In this rev counter a drive shaft turns at up to 2,500 rpm, and a light pointer spindle stands in its end, almost still. Your part is the bearing between them. It turns with the shaft.

The shaft has a 3.00 mm hole, 7 mm deep from its front end; the first 1 mm is opened out to 6.9 mm. The part is pushed in from the front until the spindle's end float is right, so the final depth must be free to vary by half a millimetre, and it must then stay put.

The spindle's foot is 1.16 mm in diameter and 2.5 long, hardened, and ends in a 45 degree bevel down to a 0.2 mm flat. The spindle and what it carries weigh about 3 g; with 10 g jolts that is 0.3 N in any direction. Friction must stay as low as possible. 40,000 a year.

Brass against a hardened foot runs quietly, and C360 turns cleanly in one chucking. The difficulty is that a press fit would close a bore this small. I therefore separate the two jobs along the length. The rear 2 mm is solid and 3.02 in diameter, which grips the 3.00 hole. The front 3 mm, with the bore in it, is 2.8 and touches nothing.

The bore is 1.2 mm, so the foot has 0.04 of play, and 1.5 deep. The drill's 118 degree point is left at the bottom as the thrust seat. The foot's flat rests in this cone on a circle of only 0.2 mm, where friction has almost no lever.

At 5 mm overall, set with its mouth at the bottom of the shaft's recess, it leaves 1 mm of hole behind it for adjustment. Both outer ends have a 0.15 mm chamfer; the rear one leads it in.

The part in FreeCAD (millimetres):

```python
"""Pivot cup. Only its solid end is tight in the shaft, so pressing it in leaves the bore at size."""

from math import radians, tan
import FreeCAD as App
import Part
from FreeCAD import Vector

LOOSE = 0.2
EDGE = 0.15
CUP_TIGHT = 0.02
DRILL_POINT = tan(radians(31)) / 2  # height of a 118 degree point, in diameters
CUP_D = 3
CUP_H = 5
CUP_GRIP = 2
CUP_DEPTH = 1.5
PIVOT_D = 1.2

bore = Part.makeCylinder(PIVOT_D / 2, CUP_DEPTH).fuse(
    Part.makeCone(PIVOT_D / 2, 0, PIVOT_D * DRILL_POINT, Vector(0, 0, CUP_DEPTH))
)

cup = Part.makeCylinder((CUP_D - LOOSE) / 2, CUP_H - CUP_GRIP).fuse(
    Part.makeCylinder((CUP_D + CUP_TIGHT) / 2, CUP_GRIP, Vector(0, 0, CUP_H - CUP_GRIP))
)
end_edges = [
    e for e in cup.Edges
    if e.BoundBox.ZMax < EDGE or e.BoundBox.ZMin > CUP_H - EDGE
]
cup = cup.makeChamfer(EDGE, end_edges).cut(bore)

result = cup
Part.show(result)
```
